- Closes the gap under a machine deck that overhangs its base on both sides. 100 a year: two per machine, the second turned half a circle about the vertical.
- Datum: the base's side face, the deck's underside and the middle of the deck's 380 mm length.
- The deck's edge is 60 mm out from the base.
- Two corner blocks hang from the deck, 1 to 55 mm out, at the ends of its length. Their lower faces are 40.5 mm down, each with an M4 thread 28 mm out and 180 mm from the middle.
- On one side of the machine an exhaust stub, 17.5 mm across, points down 32 mm out and 70 mm from the middle, to the left as seen from outside that side. It ends 66 mm below the deck; a hose is pushed on from below.
- It carries no load but knocks and handling. Indoor air.
- The deburring drum takes pieces up to 300 mm.

A cover without load can be thin sheet: 1.5 mm steel, laser-cut and folded once. The lower flange is 57.5 mm wide and lies under the corner blocks. The upright is 41.5 mm high and stands 2 mm inside the deck's edge. Gaps of 0.5 mm to base and deck take up folding error.

Two 4.5 mm holes in the flange meet the blocks' threads, so the screws go in from below and stay out of sight. A 24 mm hole passes the exhaust stub. The second skirt is turned half a circle, which puts the same hole in the right place there; one piece serves both sides, and one hole stays unused.

At 380 mm it is too long for the drum. The outline's edges, which hands meet when the machine is lifted, are broken 0.3 mm by brushing before the powder coat.

The model, in CadQuery:

```python
"""Skirt, in its place on the side without the exhaust stub.

x runs outward from the machine's middle, with the base's side face at 200; y runs from the middle of the deck's length;
z runs up from the floor, with the deck's underside at 117.
"""

import cadquery as cq

CLEARANCE = {3: 3.4, 4: 4.5, 5: 5.5, 6: 6.6, 8: 9.0}
EDGE_BREAK = 0.3  # on both faces, round the outline

HOOD_D = 380
DECK_TOP, DECK_T = 127, 10
DECK_UNDER = DECK_TOP - DECK_T
LATCH_X = 228
BASE_W = 400
SHEET = 1.5
SKIRT_Z = 75
SKIRT_X = 258
CORNER_D = 20
RELIEF = (-232, 70)  # the exhaust stub


def folded(start, top, x, low, t, width):
    """Sheet bent from floor to wall, with an inner radius of one thickness."""
    return (
        cq.Workplane("XZ")
        .moveTo(start, low)
        .lineTo(x - 2 * t, low)
        .tangentArcPoint((x, low + 2 * t), relative=False)
        .lineTo(x, top)
        .lineTo(x - t, top)
        .lineTo(x - t, low + 2 * t)
        .tangentArcPoint((x - 2 * t, low + t), relative=False)
        .lineTo(start, low + t)
        .close()
        .extrude(width / 2, both=True)
    )


def break_edges(sheet, size):
    """Chamfers a sheet's cut rim on both faces."""
    rim = sheet.faces("|Y or <X or >Z")
    return rim.edges().filter(lambda edge: abs(edge.Length() - SHEET) > 0.001).chamfer(size)


skirt = folded(BASE_W / 2 + 0.5, DECK_UNDER - 0.5, SKIRT_X, SKIRT_Z, SHEET, HOOD_D)
skirt = break_edges(skirt, EDGE_BREAK)

floor = cq.Workplane("XY", origin=(0, 0, SKIRT_Z))
screw_y = (HOOD_D - CORNER_D) / 2
screw_holes = (
    floor.pushPoints([(LATCH_X, -screw_y), (LATCH_X, screw_y)])
    .circle(CLEARANCE[4] / 2)
    .extrude(SHEET)
)
hose_hole = floor.center(-RELIEF[0], -RELIEF[1]).circle(24 / 2).extrude(SHEET)  # for the exhaust hose

result = skirt.cut(screw_holes).cut(hose_hole)
```
